Nine times in each robot, 360,000 times a year, a piece with a cross hole has to be joined to a beam with a round one. In four of these places the beam is a bump lever that swings by 5.8° about the joint and takes knocks of up to 6 N. Measured from the face where the two pieces meet, the cross hole (4.73 mm over 1.84 mm ribs) is at least 7.9 mm deep one way where it is closed; in the other places it is open behind, and 7.8 mm long, or 3.8 mm in one link. The other way the round hole, 4.95 mm, runs through 7.8 mm of beam, with a seat 6.2 mm wide and 0.8 mm deep at each end. Students snap the joint together and pull it apart by hand.

One end grips and the other turns. The cross end, 7.9 mm long and 4.75 mm over its ribs, is 0.02 mm tight in its hole. The round end is also 4.75 mm, which leaves the lever 0.2 mm to swing freely.

Between them a collar of 5.9 by 0.8 mm sinks into the beam's seat, so the two pieces lie face to face. At the far end a barb stands 0.15 mm beyond the hole's edge and catches in the other seat. Its back slopes at 45°, so it should let go at an estimated 5 to 10 N. A 3.1 mm bore and a slit 1 mm wide and 6.7 mm long let the two prongs bend inward.

Acetal springs back after many snaps and slides well on the beam. The collar has a flat 2.6 mm from the axis for the gate, so that its vestige stays clear of the seat. Strength under a knock is to be tested.

The model, in FreeCAD:

```python
"""Axle pin."""

import math
import FreeCAD as App
import Part
from FreeCAD import Vector

PITCH = 8
PLAY = 0.1
HOLE_D = 4.95
SEAT_H = 0.8
AXLE_D, AXLE_RIB, AXLE_LEAD = 4.75, 1.86, 0.4
SLIT_W = 1.0
PIN_FREE = HOLE_D - 0.2
PIN_BORE = 3.1
COLLAR_D = 5.9
PIN_SLIT = 6.7
GATE_FLAT = 2.6  # from a pin's axis to the flat on its collar, which keeps the gate's vestige clear of the seat
BARB, BARB_RAMP, BARB_CREST, PIN_TIP_D = 0.15, 45, 0.05, 4.7  # a barb stands so far over the hole; its back slopes, so that 5 to 10 N pull it out


def turned(points):
    """A body of revolution about z from (radius, z) corners."""
    corners = [Vector(x, 0, z) for x, z in points]
    face = Part.Face(Part.makePolygon(corners + corners[:1]))
    return face.revolve(Vector(0, 0, 0), Vector(0, 0, 1), 360)


def shaft(length, lead=AXLE_LEAD):
    """A length of cross axle along z, from z = 0 up, with a chamfered upper end."""
    r, span = AXLE_D / 2, AXLE_D + 1
    cross = Part.makeBox(span, AXLE_RIB, length, Vector(-span / 2, -AXLE_RIB / 2, 0)).fuse(
        Part.makeBox(AXLE_RIB, span, length, Vector(-AXLE_RIB / 2, -span / 2, 0))).removeSplitter()
    bar = turned([(0, 0), (r, 0), (r, length - lead), (r - lead, length), (0, length)])
    # The seam of the round lies between two ribs, so that it splits no face
    bar = bar.rotated(Vector(0, 0, 0), Vector(0, 0, 1), 45)
    return cross.common(bar)


def prong_end(d, studs=1):
    """A pin's hollow, slit end with its solid collar and its barb, from z = 0 up."""
    r, hole, end, run = d / 2, HOLE_D / 2, studs * PITCH - PLAY, 1 / math.tan(math.radians(BARB_RAMP))
    step = end - SEAT_H
    foot, crest = step + (r - hole) * run, step + BARB * run
    pin = turned([(0, 0), (COLLAR_D / 2, 0), (COLLAR_D / 2, SEAT_H), (r, SEAT_H), (r, foot), (hole + BARB, crest),
                  (hole + BARB, crest + BARB_CREST), (PIN_TIP_D / 2, end), (PIN_BORE / 2, end),
                  (PIN_BORE / 2, SEAT_H), (0, SEAT_H)])
    z = end - PIN_SLIT
    pin = pin.cut(Part.makeBox(PITCH, SLIT_W, PIN_SLIT, Vector(-PITCH / 2, -SLIT_W / 2, z)))
    # The barb fades out toward the slit: with each prong bent in by its height, it has just the hole's outline
    trim = Part.makeBox(PITCH, PITCH, end, Vector(-PITCH / 2, -PITCH / 2, z))
    for y in (-BARB, BARB):
        trim = trim.cut(Part.makeCylinder(hole + 0.01, end, Vector(0, y, z)))
    return pin.cut(trim)


def gate_flat():
    return Part.makeBox(PITCH, PITCH, 2 * SEAT_H, Vector(-PITCH / 2, GATE_FLAT, -SEAT_H))


pin = prong_end(PIN_FREE).rotated(Vector(0, 0, 0), Vector(1, 0, 0), 180)
pin = pin.fuse(shaft(PITCH - PLAY))
pin = pin.cut(gate_flat())

result = pin.removeSplitter()
Part.show(result)
```
